- Movable catch that holds a 220 g breaker on a 35 mm rail; it snaps on by hand and is drawn back with a flat screwdriver.
- Datum: rail centre, s outward; h behind the rail's front face.
- Rail lip: edge at s = 17.5, 1 to 1.5 mm thick. It must be held without rattle. Drawn back, the catch must clear s = 17.7.
- Housing channel: 11.4 mm wide, open at the back; between h −1.3 and −3.0 it widens to 14 mm. From s = 38.6 outward a slot 7.8 mm wide runs on from it to h −10, open at the outer end. The foot ends at h 5.5.
- Spring: Ø3.4, axis at h 0.9, from a housing wall (s 33 to 35) inward to the slider at s = 21; 7 N latched, 12 N drawn back.
- Housing ribs beside the spring reach in to s = 23.6.
- The screwdriver comes from the outer end, near s = 42.
- 1,000,000 a year.

Everything this catch does happens in side view, so it is moulded across its width, in PA6 V0, which slides well and is tough at the nose.

The nose reaches s = 15.4. Its sloping back lets the rail lip push it aside as the breaker is pressed on. The face behind the lip is a second ramp, from h 1.6 to 0.3. The spring drives it under the lip until it wedges, whether the lip is 1 or 1.5 mm thick, and 7 N is three times the weight.

A window from s = 21 to 35 holds the spring and straddles the housing's wall. Its outer end stops the slider inward on that wall. Drawn back 2.6 mm, its inner end meets the ribs, and the nose stands at s = 18.0, clear of the lip.

Wings 13.6 mm wide run in the channel's wider part and keep the slider from falling out. At the outer end a pocket with a lip takes the screwdriver's blade. A short upright tab stands above it.

CAD program (OpenSCAD, mm):

```openscad
// Rail slider, in side view: x = -s and y = 5.5 - h of the brief's datum;
// z runs across the width from its middle.

$fn = 96;

DRAFT = 0.6;
PLAY = 0.2;
RAIL_FACE = 5.5;
RAIL_EDGE = 17.7;
LIP_SLOT = 1.6;
UNDER_LIP = RAIL_FACE - LIP_SLOT;
SLIDER_W = 5.5;
WING_W = 6.8;
TAB_W = 3.7;
WING_V = [7, 8.3];
CATCH = -15.4;
SLIDER = [
    [-42, 1], [-20, 1], [-19, 0.2], [-RAIL_EDGE - PLAY, 0.2],
    [CATCH, UNDER_LIP - 0.4], [CATCH, UNDER_LIP], [CATCH - 0.8, UNDER_LIP],
    [-RAIL_EDGE - PLAY, RAIL_FACE - 0.3], [-RAIL_EDGE - PLAY, WING_V[1]],
    [-42, WING_V[1]], [-42, 4.8], [-40.6, 4.8], [-40.6, 6.6],
    [-36.6, 6.6], [-36.6, 2.6], [-42, 2.6]
];
BAY_U = [-35, -21];
BAY_V = [2.6, 6.6];
eps = 0.01;

function oblong(u0, v0, u1, v1) = [[u0, v0], [u1, v0], [u1, v1], [u0, v1]];

// Points of a quarter circle, counterclockwise from angle start.
function quarter(centre, radius, start) =
    let (steps = $fn / 4)
    [for (i = [0 : steps])
        let (a = start + 90 * i / steps)
        centre + radius * [cos(a), sin(a)]];

// Inward normal of the edge from a to b of a counterclockwise outline.
function inward(a, b) = [a[1] - b[1], b[0] - a[0]] / norm(b - a);

// The outline with every edge moved inward by d, corner for corner.
function inset(points, d) =
    let (n = len(points))
    [for (i = [0 : n - 1])
        let (
            p = points[i],
            n1 = inward(points[(i + n - 1) % n], p),
            n2 = inward(p, points[(i + 1) % n])
        )
        p + d * (n1 + n2) / (1 + n1 * n2)];

// A counterclockwise outline drawn out by width to both sides of z = 0;
// with draft it narrows on the way.
module prism(points, width, draft = 0) {
    n = len(points);
    ends = inset(points, width * tan(draft));
    polyhedron(
        points = concat(
            [for (p = ends) [p[0], p[1], -width]],
            [for (p = points) [p[0], p[1], 0]],
            [for (p = ends) [p[0], p[1], width]]
        ),
        faces = concat(
            [[for (i = [0 : n - 1]) i]],
            [[for (i = [n - 1 : -1 : 0]) 2 * n + i]],
            [for (k = [0, n], i = [0 : n - 1])
                let (j = (i + 1) % n)
                [k + i, k + n + i, k + n + j, k + j]]
        ),
        convexity = 6
    );
}

difference() {
    union() {
        prism(SLIDER, SLIDER_W, DRAFT);
        prism(oblong(-42, WING_V[0], -19.5, WING_V[1]), WING_W, DRAFT);
        prism(concat(
            [[-42, 8], [-39, 8]],
            quarter([-39.5, 14], 0.5, 0),
            quarter([-41.5, 14], 0.5, 90)
        ), TAB_W, DRAFT);
    }
    prism(oblong(BAY_U[0], BAY_V[0], BAY_U[1], BAY_V[1]), SLIDER_W + eps, -DRAFT);
}
```
